Four identical rails tie the two side frames of an underwater vehicle together, and users bolt their sensors to them. 160 rails a year, in sea water.

Requirements, measured from the rail's centre:
- The side frames' inner faces are at x = ±285. One M6 screw enters each end on the rail's axis, with 23 mm of thread to engage.
- Floor plates and a sensor clamp are bolted through the rail, level and across it, at mid-height. Depending on the rail, the M6 screws sit at x = ±23.625, ±55.125, ±118.125, ±133.875, ±196.875 or ±212.625.
- Users need many more M6 places between these.
- Load: 12 kg at the middle, times three when the vehicle is snatched out of the water.
- The ground is 22 mm below the axis; stay at least 5 mm clear of it.

All the given screw positions are odd multiples of 7.875 mm. One row of 32 holes at a pitch of 15.75 mm therefore meets every one of them, and a single rail serves all four places and the users' sensors.

Stock 6061-T6 flat bar, 12.7 × 22.2 mm, is sawn to 570 mm and stands on edge. The snatch load is 12 × 9.81 × 3 = 353 N, which bends the middle with 353 × 570 / 4 = 50 N m. Less the 6.6 mm hole, the section modulus is 1,018 mm³, so the stress is 49 MPa. The bar's underside stays 11 mm off the ground.

The end threads are 26 mm deep and their drill goes to 29 mm. That stops 8.6 mm short of the outermost cross hole. Each hole is broken by 0.3 mm on both faces, for the hands that fit sensors there. The bar is left bright, since 6061 by itself resists sea water well enough. Stainless screws make it corrode around them, though, so all of them, the users' too, go in with an insulating compound.

The model, in CadQuery:

```python
"""Cross rail."""

import cadquery as cq

PITCH = {3: 0.5, 4: 0.7, 5: 0.8, 6: 1}
CLEAR = {3: 3.4, 4: 4.5, 5: 5.5, 6: 6.6}  # ISO 273 medium
BREAK = 0.3
WIDTH = 600
SHEET = 15
INSIDE = WIDTH / 2 - SHEET
RAIL_W = 12.7
RAIL_H = 22.225
RAIL_PITCH = 15.75
RAIL_HOLES = 32


def drilled(body, face, d, depth):
    return body.faces(face).workplane(origin=(0, 0, 0)).hole(d, depth)


def tapped(body, face, d, depth):
    """A blind thread, with the tap drill three pitches deeper."""
    body = drilled(body, face, d, depth)
    return drilled(body, face, round(d - PITCH[d], 1), depth + 3 * PITCH[d])


rail = (
    cq.Workplane("XY")
    .box(2 * INSIDE, RAIL_W, RAIL_H)
    .faces("<Y")
    .workplane(origin=(0, 0, 0))
    .rarray(RAIL_PITCH, 1, RAIL_HOLES, 1)
    .hole(CLEAR[6])
    .faces("<Y or >Y")
    .edges("%CIRCLE")
    .chamfer(BREAK)
)
for end in ("<X", ">X"):
    rail = tapped(rail, end, 6, 26)

result = rail
```
